- Floating hood over a robot's main brush.
- Datum: floor z = 0, wheel axle y = 0, centreline x = 0; front is -y.
- Brush: radius 18.5 about y = -33, z = 18.5, from x = -78 to 92; 12 mm square end bearing to x = 99.
- Floats 6 degrees up, 3 down about y = -80, z = 18.5, in saddles 5.3 mm wide at x = ±(78.4 to 82.4). Roof at z = 45.7 ends the lift; two stops under the arms, at x = ±(73 to 79), y = -60 to -58, top at z = 14.3, end the sink.
- Gear case on the face x = -80.5: 19 mm spigot on the brush axis, ST2.2 screws at (y, z) = (-10, 11.5) and (4.5, 11.5).
- Guard below, top at z = 6; its front, 2.3 mm thick along y, slopes up and forward from y = -49.4 at z = 4 to y = -53.3 at z = 9.5, where the hood sits on it. Front tabs hook in at z = 12, x = -22.3 and 35.3; rear latches catch at z = 19.5, x = -31 and 44, y = -1 to 8.
- Suction duct arrives at 45 degrees, on the plane y + z = 15.9, centred at x = 0, y = -14.5. Its opening is a trapezoid 19.3 mm high, 78 mm wide below and 57 above to the sharp corners; rounded to 3.2 mm radius, it is 74 mm at its widest. Its frame is 81.5 mm wide over the rounded corners.
- Sills push it back with up to 29 N. Grit, hair. 300,000 a year.

The hood must stay close to the brush and shed sills. I mould it in ABS with 2 mm walls, which leave 1 mm round the bristles. The mould parts at the brush axis.

Behind the brush the roof falls at 45 degrees, so the duct meets a flat face with a trapezoid mouth; two ribs locate the duct's frame. The roof's rear corner, at z = 40, meets the 45.7 mm roof above just at 6 degrees.

Two arms reach forward to 4.9 mm trunnions. A sill's 29 N puts 14.5 N on each, 4.3 mm beside the middle of its arm: 62 N mm, which bends the arm's 4 by 5.8 mm with 4 MPa. The front foot is cut to a ramp 35 degrees from upright, so a sill lifts the head.

The drive end has a 19.35 mm hole that centres the gear case, and two bosses for its screws. Windows in the front wall and the rear shelf take the guard's tabs and latches. Slides form the drive end and the front windows.

The model, in CadQuery:

```python
"""Brush housing."""

import math
import cadquery as cq

THIN = 2.0
DRAFT = 0.6
SMALL_PILOT = 1.75
SIDES = (1, -1)  # left, right
BRUSH_Y = -33.0
BRUSH_Z = 18.5
BRUSH_MID, WIRE_PITCH, LATCH_PITCH = 6.5, 57.5, 75.0
HOOD_R, HOOD_X, HOOD_END, GUARD_Z = 21.5, (-80.5, 105.5), 11.5, 4.0
GUARD_BEVEL, PROW_Y, PROW_W = 35.0, -49.4, 2.3  # the head's front is a ramp from the belly down to the guard's sole, so that a sill lifts it
PROW_TOP, TAB_Z = 9.5, 12.0  # where the housing sits on the guard's upturned front, and where the guard's tabs hook into it
FLOAT_Y = -80.0
FLOAT_ARM_X = 76.0
BRUSH_CASE_SCREWS = [(-10.0, 11.5), (4.5, 11.5)]
BAY_SLOPE = 44.0
PORT_Y = -0.5
PORT_TOP, PORT_BOTTOM, PORT_H = 56.0, 76.0, 18.0


def block(x0, x1, y0, y1, z0, z1):
    """A rectangle extruded from level z0 to z1; it narrows toward z1 by the draft."""
    return (
        cq.Workplane("XY", origin=((x0 + x1) / 2, (y0 + y1) / 2, z0))
        .rect(x1 - x0, y1 - y0)
        .extrude(z1 - z0, taper=DRAFT)
    )


def across(corners, x0, x1):
    """A section in y and z, run from x0 to x1."""
    return cq.Workplane("YZ", origin=(x0, 0, 0)).polyline(corners).close().extrude(x1 - x0)


SLOPE = cq.Plane(origin=(0, PORT_Y, BAY_SLOPE - PORT_Y), xDir=(-1, 0, 0), normal=(0, 1, 1))  # the suction port's face, 2.5 above the duct's upper end


def port(grow=0.0):
    """The trapezoid of the suction port."""
    low, high, h = PORT_BOTTOM / 2 + 1.7 * grow, PORT_TOP / 2 + 0.6 * grow, PORT_H / 2 + grow
    wire = cq.Wire.makePolygon([cq.Vector(x, y, 0) for x, y in ((-low, -h), (low, -h), (high, h), (-high, h))], close=True)
    return wire.fillet2D(2.5 + grow, wire.Vertices())


HOOD_FACET = BRUSH_Y + BRUSH_Z + HOOD_R * math.sqrt(2)  # the housing's flat under the duct is the plane y + z = HOOD_FACET
DUCT_L = (BAY_SLOPE - HOOD_FACET) / math.sqrt(2)
FACET = cq.Workplane(SLOPE).workplane(offset=-DUCT_L).plane
FRAME_GROW = 4.5
FRAME_HALF = port(FRAME_GROW).BoundingBox().xmax


def on_prow(z, behind=0.0):
    """The (y, z) of the head's front ramp at level z, or of a point so far behind it."""
    return PROW_Y + behind - (z - GUARD_Z) * math.tan(math.radians(GUARD_BEVEL)), z


def prow(play=0.0):
    """The guard's upturned front, with so much play behind it."""
    return across([on_prow(GUARD_Z), on_prow(GUARD_Z, PROW_W + play), on_prow(PROW_TOP, PROW_W + play), on_prow(PROW_TOP)], -120, 120)


def ahead_of_prow():
    return across([on_prow(0), on_prow(TAB_Z), (-60, TAB_Z), (-60, 0)], -120, 120)


x0, x1 = HOOD_X
inner_r, inner_facet, foot = HOOD_R - THIN, HOOD_FACET - THIN * math.sqrt(2), GUARD_Z + THIN


def section(r, facet, shelf, end, lean, start):
    """The hood's section, run from start past the right end, with its front rounded."""
    return (
        across([
            (BRUSH_Y - r + lean, foot), (BRUSH_Y - r, BRUSH_Z), (BRUSH_Y - r + 0.2, BRUSH_Z + r), (facet - BRUSH_Z - r, BRUSH_Z + r),
            (facet - shelf, shelf), (end, shelf), (end, min(shelf, BRUSH_Z) - 0.5), (end - lean, foot),
        ], start, 120)
        .edges("|X").edges(">Z").edges("<Y")
        .fillet(r - 0.5)
    )


def plan(g, left, z0, z1):
    """The hood's plan, inset by g, from level z0 to z1."""
    return (
        cq.Workplane("XY", origin=(0, 0, z0))
        .polyline([(left, -54.6 + g), (93 - g / 2, -54.6 + g), (x1 - g, -47 + g / 2), (x1 - g, 20), (left, 20)])
        .close()
        .extrude(z1 - z0, taper=DRAFT)
    )


hood = section(HOOD_R, HOOD_FACET, BRUSH_Z + 1, HOOD_END, 0.2, x0)
housing = hood.intersect(plan(0, x0 - 3, BRUSH_Z, foot)).union(hood.intersect(plan(0, x0 - 3, BRUSH_Z, 45)))
cavity = section(inner_r, inner_facet, BRUSH_Z - 1, HOOD_END - THIN, -0.2, -90)
housing = housing.cut(cavity.intersect(plan(THIN - 0.2, x0 + THIN - 0.2, foot, 45)))
housing = housing.cut(prow(0.2)).cut(ahead_of_prow())

# the wall behind the roller, the rib over the end bearing and two screw bosses
housing = housing.union(block(x0 + 1, x1 - 1, -7.3, -5.3, BRUSH_Z + 2.2, foot))
housing = housing.union(block(96.8, x1 - 1, BRUSH_Y - 1.2, BRUSH_Y + 1.2, BRUSH_Z + inner_r + 0.5, BRUSH_Z + 6))
for y, _ in BRUSH_CASE_SCREWS:
    housing = housing.union(block(x0 + 1, x0 + 8, y - 2.3, y + 2.3, BRUSH_Z + 0.5, 9))
housing = housing.union(block(x0 + 1, x0 + 8, -12.3, -7, 27, BRUSH_Z + 0.5).intersect(hood))

# arms and trunnions on which it floats
for z in (BRUSH_Z - 3, BRUSH_Z + 2.8):
    arm = block(FLOAT_ARM_X - 2, FLOAT_ARM_X + 2, FLOAT_Y - 3, BRUSH_Y - HOOD_R + 1, BRUSH_Z, z)
    housing = housing.union(arm).union(arm.mirror("YZ"))
for side in SIDES:
    trunnion = cq.Workplane("YZ", origin=(side * FLOAT_ARM_X, FLOAT_Y, BRUSH_Z)).circle(4.9 / 2).extrude(side * 6.2)
    housing = housing.union(trunnion)

# suction mouth between two ribs that locate the duct's frame, latch windows, and holes for the gear case
rib = block(FRAME_HALF + 0.1, FRAME_HALF + 1.7, -11, -7, 20, 30).intersect(
    across([(-13, 27), (-7, 21), (-6, 24.5), (-11, 29.5)], -60, 60)
)
housing = housing.union(rib).union(rib.mirror("YZ"))

# the port's corners on the slope, as seen from above
mouth = [FACET.toWorldCoords(v.toTuple()) for v in port(-2.2).Vertices()]
mouth.sort(key=lambda p: math.atan2(p.y - FACET.origin.y, p.x))
housing = housing.cut(
    cq.Workplane("XY", origin=(0, 0, BRUSH_Z + 1.6))
    .polyline([(p.x, p.y) for p in mouth])
    .close()
    .extrude(50 - BRUSH_Z - 1.6)
)
housing = housing.cut(
    cq.Workplane("XY", origin=(BRUSH_MID, 3.5, BRUSH_Z - 1))
    .rarray(LATCH_PITCH, 1, 2, 1)
    .rect(3, 9)
    .extrude(2)
)
housing = housing.cut(
    cq.Workplane("XZ", origin=(BRUSH_MID, -51, TAB_Z + 1.25))
    .rarray(WIRE_PITCH, 1, 2, 1)
    .rect(8, 2.5)
    .extrude(6)
)
housing = housing.cut(cq.Workplane("YZ", origin=(x0, BRUSH_Y, BRUSH_Z)).circle(19.35 / 2).extrude(3))
housing = housing.cut(
    cq.Workplane("YZ", origin=(x0, 0, 0))
    .pushPoints(BRUSH_CASE_SCREWS)
    .circle(SMALL_PILOT / 2)
    .extrude(6)
)

result = housing
```
